A carriage under an overhead rail carries a massage robot's arm. This part closes it below and holds the arm. Origin: left end, centreline; front is −y. All in mm.

- Side cheeks, 9.5 thick, at y = ±155.2: M5 screws from below at x = 35, 205, 335, 475, 585, 700. Their spacing varies by ±0.5.
- Front cheek: 5 mm dowels, 7 proud, at x = 120 and 530.
- Arm seat below, centred at x = 471.2, leads through its middle: four M8 at ±21, ±18; 5 mm dowels at y = ±30.
- End bars above: M5 from below at x = 10, 725, y = ±90.
- Screwed on from below, M4: camera housing at x = 83, 184, y = ±46; shroud at x = 388, 480, 572, y = ±68.
- Cameras need x = 85 to 242, y = ±29 open.
- Cover below, 3 thick, under the heads of the cheek and end bar screws and behind the camera housing and shroud: it closes any openings round the seat and cameras, and holds a cable grommet, 22 across, at (627, −30).
- Harness block above: M3 at (419, 0).
- Arm load: 200 N and 235 N m tipping.

Refitting must not shift the arm. 20 a year.

Arm, cameras and end bars are all placed by this part, so it is one flat plate: aluminium 6061, 735 × 320 × 12.7 mm, laser cut, then drilled, tapped, reamed and slot-milled in a jig.

The tipping moment splits to both cheeks. Between the lightening windows, less the holes, 290 mm of plate carries it: 118 N m / 7,800 mm³ = 15 MPa. The three windows lie away from the seat and save about 1.7 kg.

Both locating dowels are in the front cheek. One enters a round hole. The other enters a slot 9 mm long and 8 deep, so their pitch need not be exact. The rear cheek's holes are 6.6 mm for M5 screws, 0.8 each way, which takes up the varying width. The arm therefore returns to the same place after service.

The seat has reamed holes for its own two dowels, and a 28 mm hole for the leads. The camera opening is 175 × 68 mm, and a 30 mm hole clears the grommet.

The part in CadQuery (millimetres):

```python
"""Carriage floor. The brief's left end lies at x = 215 here, and the plate's underside at z = 1613."""

from math import cos, radians, sin, tan
import cadquery as cq

CLEAR = {2.5: 2.9, 3: 3.4, 4: 4.5, 5: 5.5, 6: 6.6, 8: 9, 10: 11}
CARRIAGE_DOWEL = 5
PRESS = 0.02
SLIP = 0.03
THICK = 9.53
SLAB = 12.7
CARRIAGE_X = (215, 950)
CARRIAGE_Y = 160
FLOOR_Z = 1613
FLOOR_TOP = FLOOR_Z + SLAB
CHEEK_Y = CARRIAGE_Y - THICK / 2
CHEEK_SCREWS = (250, 420, 550, 690, 800, 915)
CHEEK_DOWELS, DOWEL_SLOT = (335, 745), (9, 8)  # both in the front cheek: the first meets a slot, long and deep, the second a hole
CHEEK_PLAY = 6.6  # the holes for the rear cheek's M5 screws, which take up the width between the cheeks
END_BARS_X = (CARRIAGE_X[0] + 10, CARRIAGE_X[1] - 10)
END_BAR_SCREWS = (-90, 90)
CAMERA_X = (290, 407, 477)
CAMERA_Y = 40
CAMERA_SCREWS = [(x, y) for x in (CAMERA_X[0] + 8, CAMERA_X[1] - 8) for y in (-CAMERA_Y - 6, CAMERA_Y + 6)]
SHROUD_AT, BASE_TILT, BASE_SUNK = cq.Vector(718, 0, 1558), 30, 13  # a point on the first joint's axis; its rear face lies that far above it, in the shroud
BASE_AT = SHROUD_AT + cq.Vector(-sin(radians(BASE_TILT)), 0, cos(radians(BASE_TILT))) * BASE_SUNK
SEAT_DOWEL = 30
SEAT_TOP = cq.Vector(BASE_AT.x - (FLOOR_Z - BASE_AT.z) * tan(radians(BASE_TILT)), 0, FLOOR_Z)
SEAT_BOLTS = [(x, y) for x in (-21, 21) for y in (-18, 18)]
SHROUD_SCREWS = [(x, y) for x in (-115, -23, 69) for y in (-68, 68)]
LINE_PORT, LINE_PORT_D = (842, -30), 20  # where the two outer lines leave the carriage
FLOOR_TEE_X = 634

FRONT_CHEEK_SPOTS, REAR_CHEEK_SPOTS = ([(x, side * CHEEK_Y) for x in CHEEK_SCREWS] for side in (-1, 1))
END_BAR_SPOTS = [(x, y) for x in END_BARS_X for y in END_BAR_SCREWS]
SHROUD_SPOTS = [(SHROUD_AT.x + x, y) for x, y in SHROUD_SCREWS]
SEAT_SPOTS = [(SEAT_TOP.x + x, y) for x, y in SEAT_BOLTS]
DOWEL_SPOTS = [(CHEEK_DOWELS[1], -CHEEK_Y), (SEAT_TOP.x, -SEAT_DOWEL), (SEAT_TOP.x, SEAT_DOWEL)]


def window(x, y, length, width, radius):
    """A block with rounded corners, as thick as the floor, to cut an opening."""
    return (
        cq.Workplane("XY", origin=(x, y, FLOOR_Z))
        .box(length, width, SLAB, centered=(True, True, False))
        .edges("|Z")
        .fillet(radius)
    )


floor = (
    cq.Workplane("XY", origin=(0, 0, FLOOR_TOP))
    .moveTo(sum(CARRIAGE_X) / 2, 0)
    .rect(CARRIAGE_X[1] - CARRIAGE_X[0], 2 * CARRIAGE_Y)
    .extrude(-SLAB)
    .cut(window((CAMERA_X[0] + CAMERA_X[2]) / 2, 0, CAMERA_X[2] - CAMERA_X[0] - 12, 2 * CAMERA_Y - 12, 4))
    .cut(window(400, -100, 290, 64, 15))
    .cut(window(400, 100, 290, 64, 15))
    .cut(window(895, 0, 50, 240, 15))
)

floor = (
    floor
    .pushPoints([LINE_PORT]).hole(LINE_PORT_D + 10)
    .pushPoints([(SEAT_TOP.x - 4, 0)]).hole(2 * 14)
    .pushPoints(FRONT_CHEEK_SPOTS + END_BAR_SPOTS).hole(CLEAR[5])
    .pushPoints(REAR_CHEEK_SPOTS).hole(CHEEK_PLAY)
    .pushPoints(CAMERA_SCREWS + SHROUD_SPOTS).hole(4)
    .pushPoints(SEAT_SPOTS).hole(CLEAR[8])
    .pushPoints(DOWEL_SPOTS).hole(CARRIAGE_DOWEL + PRESS)
    .pushPoints([(CHEEK_DOWELS[0], -CHEEK_Y)])
    .slot2D(DOWEL_SLOT[0], CARRIAGE_DOWEL + SLIP)
    .cutBlind(-DOWEL_SLOT[1])
    .pushPoints([(FLOOR_TEE_X, 0)]).hole(3)
)

result = floor
```
